Design the part that fixes a small motor to a cast gearbox. Measure from the motor's face, with the origin on its axis, x across and y up.

- Motor: can 36 mm across, 13 mm boss, two M3 holes 5 mm deep at x = ±12.5. M3 x 6 screws are stocked.
- Gearbox: a flat flange faces the motor, 2 mm from its face, with M3 threads at (-21.5, -4) and (14, 17). Those screws go in from the motor's side, past the can. Two pockets in the flange at x = ±12.5, 6.5 mm across and 3 mm deep, take the heads of the motor's own screws.
- A ring in the gearbox centres the motor's boss. It starts 2.25 mm from the motor's face, and your part must neither touch it nor fight it.
- Leads cross above: stay below y = 18 up to x = 2, and below 21 beyond. The gearbox joint is at y = -10.5.

The motor gives 55 mN m. The box is dry. Make 4,000 a year.

With only 55 mN m to hold, a flat plate is enough. It is laser cut from DC01 sheet and zinc plated, which needs no tool.

The sheet is 2 mm thick. That leaves 0.25 mm to the centring ring, and 4 mm of each M3 x 6 screw in the motor's 5 mm holes.

The ring alone must place the motor, so the plate floats. Its middle hole is 14 mm round the 13 mm boss, and the gearbox screws pass 3.6 mm holes. Both of those holes lie about 22 mm from the axis, so the screw heads clear the 18 mm radius of the can by 1 mm.

The outline follows the room. The lower edge is at y = -10. Most of the top stops at y = 11, under the leads, and only one corner rises to 20.5 to reach the upper screw. Corners are rounded to 2 mm.

The part in FreeCAD (millimetres):

```python
"""Motor plate."""

import FreeCAD as App
import Part
from FreeCAD import Vector

MOTOR_PILOT = 13
MOTOR_HOLES = 25
MOTOR_PLATE_T, MOTOR_PLATE_R = 2, 2
MOTOR_PLATE = [(-25.5, -10), (17.5, -10), (17.5, 20.5), (10.5, 20.5), (1, 11), (-25.5, 11)]
PLATE_SCREWS = [(-21.5, -4), (14, 17)]


def hole(x, y, radius):
    return Part.makeCylinder(radius, MOTOR_PLATE_T + 2, Vector(x, y, -1))


points = [Vector(x, y, 0) for x, y in MOTOR_PLATE]
outline = Part.Face(Part.makePolygon(points + points[:1]))
plate = outline.extrude(Vector(0, 0, MOTOR_PLATE_T))
corners = [e for e in plate.Edges if e.BoundBox.ZLength > MOTOR_PLATE_T / 2]
plate = plate.makeFillet(MOTOR_PLATE_R, corners)

holes = [hole(0, 0, MOTOR_PILOT / 2 + 0.5)]  # the gearbox's ring centres the motor, so the plate floats
holes += [hole(x, 0, 1.6) for x in (-MOTOR_HOLES / 2, MOTOR_HOLES / 2)]
holes += [hole(x, y, 1.8) for x, y in PLATE_SCREWS]

result = plate.cut(holes)
Part.show(result)
```
